This is the casing of a small slurry pump that gathers 70 m³/h of gritty water, with stones up to 14 mm, the width of the slots in the grille and sieve ahead of it, from a 150 mm impeller and sends it up beside the shaft at up to 2 bar. It stands on a flat wear plate, the datum, which has the inlet in it; the impeller fills 1 to 53 mm above that and its hub reaches 64, and a bearing housing with a 90 mm spigot and four M8 bolts on a 116 mm circle sits on top. In front lies a round cover of 104 mm radius, its axis 190 mm ahead of the shaft and 64 below the datum, and arms pass 158 mm to either side. The outlet takes a steel pipe turned to 88 mm; 50 are needed a year.

A spiral passage with an outlet that turns upward can hardly be milled, and 50 a year suit sand casting round one core. 42CrMo4 can be machined first and hardened afterwards against the grit. The walls are about 9 mm, for wear; 2 bar alone would need far less.

The passage is narrowest at the tongue. The impeller's full rim lies 45 to 53 mm above the datum, and there draft and the rounded roof would leave only 13 mm, closing to 9, where a 14 mm stone could wedge between tongue and impeller. So the passage is bored to 179 mm round the shaft, from the foot right up to the roof at 56 mm: that leaves 14.5 mm beside the rim. The bore ends in a 4 mm chamfer, small enough for a 14 mm stone to pass even against the roof. The wall in front keeps a little over 8 mm beside the vanes, but just under 6 at the chamfer, so that is the place to watch for wear. The spiral widens by 4 mm a quarter turn into a 78 mm outlet bore. Beneath the outlet a 45 degree ramp turns the flow up, and the same slope outside clears the round cover.

An O-ring in the foot seals on the wear plate, and six ears take M8 bolts, one of them beside the outlet. The pipe sits 18 mm deep, locked by three M6 screws. The roof is 12 mm thick and is bored for the housing's spigot. Through a bare joint gritty water at 2 bar would seep out and wear its faces, so the bore's mouth has a 2.8 mm chamfer at 45 degrees, for an O-ring of 2 mm cord round the spigot. The housing's four bolt holes run through the roof into the passage, outside that ring, so their bolts must go in with thread lock, which seals the threads.

The part in CadQuery (millimetres):

```python
"""Volute."""

import math
import cadquery as cq

CLEAR = {3: 3.4, 4: 4.5, 5: 5.5, 6: 6.6, 8: 9, 10: 11}
FACE_GROOVE = {2.5: (3.4, 1.9), 5: (6.6, 3.8)}  # ISO 3601-2, for an O-ring between faces that close metal to metal; by cord: width, depth
VOLUTE_R, VOLUTE_STEP, VOLUTE_WALL, VOLUTE_H, VOLUTE_ROOF, DRAFT = 90, 2, 8, 68, 12, 1.5
VOLUTE_SHOULDER, TONGUE_R = 22, 6
TONGUE_BORE = (179, 4)  # across, and its chamfer under the roof: bored round the impeller, so that 14 mm stones pass the tongue
OUTLET, OUTLET_BORE, OUTLET_ROOM, OUTLET_BOSS, OUTLET_H, OUTLET_SEAT = (90, -92), 78, 82, 104, 82, 18
RAMP_X = (VOLUTE_R, 103)  # under the outlet a 45 degree ramp turns the flow up: its foot, inside and outside
RAMP_TOE, TOE_PAD = 4, (12, 6)  # inside, an upright toe walls the O-ring's groove, and where that turns a pad, across and high
STUB_SEAT = 88
LOCK_Z = 9
LOCK_TURN = 72
VOLUTE_EARS = [(80, 80), (14, 113), (-66, 95), (-118, 0), (-76, -95), (48, -140)]  # the last holds the outlet down
EAR_D, EAR_H, VOLUTE_CORD = 24, 11, 2.5
REGISTER = 90
CORNER_SEAT = 2.8  # a 45 degree corner under the housing's flange, for an O-ring of 2 mm cord
HOUSING_FLANGE = 140
HOUSING_BOLT_R = 58


def polar(r, degrees):
    return r * math.cos(math.radians(degrees)), r * math.sin(math.radians(degrees))


def ring_of(r, count, start=0):
    return [polar(r, start + 360 * k / count) for k in range(count)]


HOUSING_BOLTS = ring_of(HOUSING_BOLT_R, 4, 45)


def turned(section):
    """A round body about Z from its section, as (diameter, z)."""
    return cq.Workplane("XZ").polyline([(d / 2, z) for d, z in section]).close().revolve(360, (0, 0, 0), (0, 1, 0))


def face_groove(path, cord):
    """An O-ring's groove up from z = 0, along a closed wire."""
    width, depth = FACE_GROOVE[cord]
    edges = path.offset2D(width / 2) + path.offset2D(-width / 2)
    return cq.Workplane().newObject(edges).toPending().extrude(depth)


def round_about(centre, r, *angles):
    return [cq.Vector(*centre) + cq.Vector(*polar(r, angle)) for angle in angles]


def outlet_from(grow):
    """The angle at which the straight from the spiral's end touches the outlet."""
    back = cq.Vector(VOLUTE_STEP, -VOLUTE_R - grow - 6 * VOLUTE_STEP) - cq.Vector(*OUTLET)
    return math.degrees(math.atan2(back.y, back.x) + math.acos((OUTLET_ROOM / 2 + grow) / back.Length))


def volute_spiral(grow):
    """Three quarter circles that widen anticlockwise from the front, and the straight to the outlet, moved outward by grow."""
    e, r = VOLUTE_STEP, VOLUTE_R + grow
    spiral = cq.Workplane().moveTo(r, e)
    for k, centre in enumerate(((-e, e), (-e, -e), (e, -e))):
        spiral = spiral.threePointArc(*round_about(centre, r + (2 * k + 1) * e, 90 * k + 45, 90 * k + 90))
    touch = round_about(OUTLET, OUTLET_ROOM / 2 + grow, outlet_from(grow))[0]
    return spiral.lineTo(touch.x, touch.y)


def volute_outline(grow):
    """At the foot its front is straight, to clear the round cover ahead."""
    front, outlet = VOLUTE_R + grow, OUTLET_ROOM / 2 + grow
    corner = -math.degrees(math.acos(max(front - OUTLET[0], 0) / outlet))
    return volute_spiral(grow).threePointArc(*round_about(OUTLET, outlet, -100, corner)).close().val()


def volute_passage(grow):
    """It runs on round the outlet to the tongue."""
    e, outlet, tongue = VOLUTE_STEP, OUTLET_ROOM / 2 + grow, TONGUE_R - grow
    centre, r = (-e, e), VOLUTE_R + e + grow
    apart = cq.Vector(*OUTLET) - cq.Vector(*centre)
    spread = math.acos(((r + tongue) ** 2 + apart.Length ** 2 - (outlet + tongue) ** 2) / (2 * (r + tongue) * apart.Length))
    angle = math.degrees(math.atan2(apart.y, apart.x) + spread)
    outward = cq.Vector(*polar(1, angle))
    middle = cq.Vector(*centre) + outward * (r + tongue)  # of the tongue's round
    across = (middle - cq.Vector(*OUTLET)).normalized()
    flank = cq.Vector(*OUTLET) + across * outlet
    tip = middle - (outward + across).normalized() * tongue
    return (
        volute_spiral(grow)
        .threePointArc(round_about(OUTLET, outlet, 0)[0], flank)
        .threePointArc(tip, cq.Vector(*centre) + outward * r)
        .threePointArc(*round_about(centre, r, angle / 2, 0))
        .close()
        .val()
    )


def volute_cord_path():
    """The middle of the volute's wall, with its two corners rounded."""
    path = volute_outline((VOLUTE_WALL + 1) / 2)
    corners = [
        cq.selectors.NearestToPointSelector(near).filter(path.Vertices())[0]
        for near in ((0, -VOLUTE_R, 0), (2 * VOLUTE_R, -2 * VOLUTE_R, 0))
    ]
    return path.fillet2D(4 * VOLUTE_CORD, corners)


def ear_outline(at, grow):
    """It stands out from the scroll or from the outlet, whichever is nearer."""
    inward = min((cq.Vector(*hub) - cq.Vector(*at) for hub in ((0, 0), OUTLET)), key=lambda way: way.Length)
    middle = cq.Vector(*at) + inward * 0.1
    d = EAR_D + 2 * grow
    turn = math.degrees(math.atan2(inward.y, inward.x))
    return cq.Workplane().pushPoints([(middle.x, middle.y)]).slot2D(0.2 * inward.Length + d, d, turn).val()


TAPER = math.tan(math.radians(DRAFT))


def drafted(section, height, grow=0, round_end=0):
    """A casting's wall up from z = 0, narrowing upward; section(grow) draws it."""

    def level(z, inset=0):
        return section(grow - z * TAPER - inset).moved(cq.Location(cq.Vector(0, 0, z)))

    wall = cq.Workplane(obj=cq.Solid.makeLoft([level(0), level(height - round_end)], True))
    if round_end:
        steps = [polar(round_end, angle) for angle in (0, 45, 90)]
        wall = wall.union(
            cq.Workplane(obj=cq.Solid.makeLoft([level(height - round_end + rise, round_end - out) for out, rise in steps]))
        )
    return wall


def draft_cone(d, high):
    """d is its diameter at z = 0."""
    return turned([(0, 0), (d, 0), (d - 2 * high * TAPER, high), (0, high)])


def under_ramp(x, toe=0):
    """What lies ahead of and below the ramp that rises from its toe, at x on the volute's foot."""
    return (
        cq.Workplane("XZ")
        .polyline([(x, -OUTLET_H), (x + OUTLET_H, -OUTLET_H), (x + OUTLET_H, OUTLET_H + toe), (x, toe)])
        .close()
        .extrude(2 * VOLUTE_R)
    )


def volute_outside():
    casting = (
        drafted(volute_outline, VOLUTE_H - 2, VOLUTE_WALL + 1, VOLUTE_SHOULDER)
        .union(draft_cone(HOUSING_FLANGE + 4, VOLUTE_H))
        .union(draft_cone(OUTLET_BOSS + 2, OUTLET_H).translate((*OUTLET, 0)))
    )
    for ear in VOLUTE_EARS:
        casting = casting.union(drafted(lambda grow: ear_outline(ear, grow), EAR_H + 1.5))
    return casting.cut(under_ramp(RAMP_X[1]))


def volute_room():
    return (
        drafted(volute_passage, VOLUTE_H - VOLUTE_ROOF, 0, ROOM_SHOULDER)
        .cut(under_ramp(RAMP_X[0], RAMP_TOE))
        .cut(draft_cone(*TOE_PAD).translate((RAMP_X[0], OUTLET[1] - OUTLET_ROOM / 2, 0)))
    )


ROOM_SHOULDER = VOLUTE_SHOULDER - VOLUTE_WALL - 2
OUTLET_DEEP = OUTLET_H - VOLUTE_H + VOLUTE_ROOF + ROOM_SHOULDER
LOCKS = [
    cq.Plane(origin=(*OUTLET, OUTLET_H - OUTLET_SEAT + LOCK_Z), xDir=(0, 0, 1), normal=(*way, 0))
    for way in ring_of(1, 3, LOCK_TURN)
]  # Z points outward

tongue_bore = cq.Workplane().circle(TONGUE_BORE[0] / 2).extrude(VOLUTE_H - VOLUTE_ROOF).faces(">Z").chamfer(TONGUE_BORE[1])
register = turned(
    [(0, -VOLUTE_ROOF - 1), (REGISTER, -VOLUTE_ROOF - 1), (REGISTER, -CORNER_SEAT), (REGISTER + 2 * CORNER_SEAT, 0), (0, 0)]
).translate((0, 0, VOLUTE_H))
outlet_top = (*OUTLET, OUTLET_H)

volute = (
    volute_outside()
    .cut(volute_room())
    .cut(tongue_bore)
    .cut(face_groove(volute_cord_path(), VOLUTE_CORD))
    .cut(register)
    .cut(cq.Workplane(origin=(0, 0, VOLUTE_H)).pushPoints(HOUSING_BOLTS).circle(8 / 2).extrude(-VOLUTE_ROOF - 1))  # M8
    .cut(cq.Workplane(origin=outlet_top).circle(STUB_SEAT / 2).extrude(-OUTLET_SEAT))
    .cut(cq.Workplane(origin=outlet_top).circle(OUTLET_BORE / 2).extrude(-OUTLET_DEEP))
)
for lock in LOCKS:
    volute = volute.cut(cq.Workplane(lock).circle(6 / 2).extrude(OUTLET_BOSS / 2 + 2))  # M6
volute = volute.cut(cq.Workplane().pushPoints(VOLUTE_EARS).circle(CLEAR[8] / 2).extrude(EAR_H)).cut(
    cq.Workplane(origin=(0, 0, EAR_H)).pushPoints(VOLUTE_EARS).circle(16 / 2).extrude(3)  # spot faces
)

result = volute
```
